One small headed part does three jobs on a server chassis, fifteen times in each, so 60,000 a year.

Eight hang the chassis on its slide rails, whose 1.2 mm steel has keyholes for a 4 mm neck and a 6.5 mm head. The fitted server weighs 15 kg. Assume two of them carry it all, 74 N each.

Six sit inside the lid's skirts and run in 4.4 mm slots in the side walls. Those walls are 1 mm thick and stand 0.4 mm from the skirt.

The last one is a stop in a 4.2 mm slot in a plastic tab 1.2 mm thick.

It is fixed in 1 mm steel sheet each time, and nothing may stand out on the far side, since other parts slide there. The room is dry.

Sixty thousand small round parts with a head and a shoulder are a job for cold heading. I use C10C steel, zinc plated, which is soft enough to upset and later to stake.

The 4 mm neck and 6.5 mm head follow from the keyholes. The neck is 1.6 mm long: 0.4 mm gap, 1.0 mm of wall and 0.2 mm of play in the lid's slots. That also passes the rail's 1.2 mm steel and the tab.

Below the neck a 3 mm tail goes through the sheet and is spread into a countersink, so the far side stays flush. The hole for the tab's stop, in the drive cage's roof, is plain and 3.2 mm wide, which is 1.3 mm too narrow for the spread tail, 4.5 mm across. I ask the roof's designer to countersink it to 4.6 mm on the far side, like the other fourteen. The neck's shoulder bears on the near side. At 74 N the tail sees 74 / 7.1 = 10 MPa in shear. The head is 1 mm thick, and its outer edge is rounded 0.4 mm so that it finds its slot.

The model, in CadQuery:

```python
"""Stud. Stands on z = 0; its tail is spread into the sheet's countersink."""

import cadquery as cq

T = 1
STUD_HEAD, STUD_NECK, STUD_TAIL, NECK_L, HEAD_L = 6.5, 4, 3, 1.6, 1
SINK_D = 4.6


def turned(points):
    """The outline (radius, z) revolved about z."""
    return cq.Workplane("XZ").polyline(points).close().revolve(360, (0, 0, 0), (0, 1, 0))


staked = True

tail = (
    [(STUD_TAIL / 2, 0), (STUD_TAIL / 2, -0.25), (SINK_D / 2 - 0.05, -T), (0, -T)]
    if staked
    else [(STUD_TAIL / 2, 0), (STUD_TAIL / 2, -1.44), (0, -1.44)]
)
top = NECK_L + HEAD_L
stud = turned(
    [
        (0, top),
        (STUD_HEAD / 2, top),
        (STUD_HEAD / 2, NECK_L),
        (STUD_NECK / 2, NECK_L),
        (STUD_NECK / 2, 0),
        *tail,
    ]
)
stud = stud.faces(">Z").edges("%CIRCLE").fillet(0.4)

result = stud
```
